A plastic hard hat round a glass sphere is held down on each of two opposite sides by two M10 rods, through 11.1 mm holes in its flange of two 4 mm layers, and each pair's pull, 600 N together and 1,200 N in a hard landing, tends to roll the flange downward; this part must brace it against the dome below. Taking the sphere's centre as datum, the flange's underside is 4 mm down, the rods stand 247.5 mm out and 127 mm apart, and the dome has an outside radius of 225 mm. On each rod side an 80 mm square rubber pad, centred 20° below the equator, backs the dome against the glass. A cable grommet 13 mm across comes through the flange 269 mm out, midway between the rods, and must stay clear. The part is recovered and reused in sea water, and we need 60 a year.

The pull acts 22.5 mm outside the dome, so at 1,200 N the brace may have to resist 27 N·m. A bent plate does this without touching the glass: a flat part clamped under the flange by the rods, and a leg that runs down almost as a tangent to the dome. It touches about 50 mm below the flange and reaches 10 to 14 mm past that point, so its end does not dig in.

In 4 mm 316 the leg is 60 mm wide at the bend: 27,000 / (60 × 4² / 6) = 169 MPa, even if it takes the whole moment. It tapers to 24 mm at the tip, where there is little bending. The flat part has two 10.5 mm holes, close on the rods, but the rods themselves have play in the flange's 11.1 mm holes. A leg bent to the exact tangent would only just touch, and could stand 0.25 + 0.55 = 0.8 mm off the dome; the flange would then roll almost 1° before the leg bears. The plate is therefore bent 1° less, through 75.5° instead of 76.5°, which brings the leg 48.3 × tan 1° = 0.84 mm further in where it touches, so that it bears even with all the play taken up. Its front edge steps back to 260 mm in the middle and leaves 2.5 mm to the grommet, or 1.7 mm once the leg has pushed the plate outward by all 0.8 mm of play. Laser cutting and one bend make it.

The part in FreeCAD (millimetres):

```python
"""Heel plate. Clamped under the flange by the rods; its leg bears on the dome, and keeps the ties' pull from rolling the flange."""

import FreeCAD as App
import Part
from FreeCAD import Vector
from math import acos, atan2, cos, degrees, radians, sin

SHELL_R = 225
SHELL_T = 4
MOUNT_PAIR = 127
MOUNT_R = 247.5
HEEL_T = 4
HEEL_X = 232
HEEL_W = 60
HEEL_TOE_W = 24
HEEL_TOE = 14
HEEL_SET = 1  # bent this many degrees short, so that it bears in spite of the holes' play
HEEL_BACK, HEEL_WAIST, HEEL_FRONT, HEEL_HALF = 238, 260, 268, 76
WASHER = {3: (3.2, 7, 0.5), 4: (4.3, 9, 0.8), 5: (5.3, 10, 1), 6: (6.4, 12, 1.6), 8: (8.4, 16, 1.6), 10: (10.5, 20, 2), 12: (13, 24, 2.5)}
SIDES = (1, -1)


def bent_strip(line, t, width):
    """A strip that is bent along a middle line in the XZ plane, with an inside radius of one thickness."""
    start, knee, end = line
    across_start = Vector(0, 1, 0).cross((knee - start).normalize())
    across_end = Vector(0, 1, 0).cross((end - knee).normalize())
    mitre = (across_start + across_end) * (t / 2 / (1 + across_start.dot(across_end)))
    across_start = across_start * (t / 2)
    across_end = across_end * (t / 2)
    points = [start + across_start, knee + mitre, end + across_end, end - across_end, knee - mitre, start - across_start]
    section = Part.Face(Part.makePolygon(points + points[:1]))
    strip = section.translated(Vector(0, -width / 2, 0)).extrude(Vector(0, width, 0))
    for corner, radius in ((knee + mitre, 2 * t), (knee - mitre, t)):
        strip = strip.makeFillet(radius, [e for e in strip.Edges if (e.CenterOfMass - corner).Length < 1e-3])
    return strip


HEEL_KNEE = Vector(HEEL_X, 0, -SHELL_T - HEEL_T / 2)
HEEL_TANGENT = degrees(acos((SHELL_R + HEEL_T / 2) / HEEL_KNEE.Length) - atan2(HEEL_KNEE.z, HEEL_KNEE.x))  # at this slant the leg would only just touch the dome
HEEL_SLANT = HEEL_TANGENT + HEEL_SET
HEEL_TOUCH = App.Rotation(Vector(0, 1, 0), HEEL_TANGENT).multVec(Vector(SHELL_R + HEEL_T / 2, 0, -HEEL_TOE))
HEEL_TIP = HEEL_KNEE + App.Rotation(Vector(0, 1, 0), HEEL_SET).multVec(HEEL_TOUCH - HEEL_KNEE)
HEEL_LINE = [Vector(MOUNT_R, 0, HEEL_KNEE.z), HEEL_KNEE, HEEL_TIP]
HEEL_TAPER = (HEEL_TIP - HEEL_KNEE).Length - 4 * HEEL_T


def heel_flat():
    half = [(HEEL_BACK, HEEL_HALF), (HEEL_FRONT, HEEL_HALF), (HEEL_FRONT, HEEL_W / 2), (HEEL_WAIST, HEEL_TOE_W / 2)]
    bottom = HEEL_KNEE.z - HEEL_T / 2
    points = [Vector(x, -y, bottom) for x, y in half] + [Vector(x, y, bottom) for x, y in half[::-1]]
    flat = Part.Face(Part.makePolygon(points + points[:1])).extrude(Vector(0, 0, HEEL_T))
    flat = flat.makeFillet(5, [e for e in flat.Edges if abs(e.CenterOfMass.z - HEEL_KNEE.z) < 1e-3])
    for s in SIDES:
        flat = flat.cut(Part.makeCylinder(WASHER[10][0] / 2, HEEL_T + 2, Vector(MOUNT_R, s * MOUNT_PAIR / 2, bottom - 1)))
    return flat


def heel_corners():
    """What is cut off both sides of the leg; x runs from its tip toward the knee."""
    points = [Vector(0, HEEL_TOE_W / 2, -HEEL_T), Vector(HEEL_TAPER, HEEL_W / 2, -HEEL_T), Vector(0, HEEL_W / 2, -HEEL_T)]
    corner = Part.Face(Part.makePolygon(points + points[:1])).extrude(Vector(0, 0, 2 * HEEL_T))
    return [corner, corner.mirror(Vector(0, 0, 0), Vector(0, 1, 0))]


slant = radians(HEEL_SLANT)
leg = App.Placement(HEEL_TIP, App.Rotation(Vector(sin(slant), 0, cos(slant)), Vector(0, -1, 0), Vector(cos(slant), 0, -sin(slant)), "XZY"))
heel = bent_strip(HEEL_LINE, HEEL_T, HEEL_W)
for corner in heel_corners():
    heel = heel.cut(corner.transformed(leg.toMatrix()))
heel = heel.fuse(heel_flat()).removeSplitter()

result = heel
Part.show(result)
```
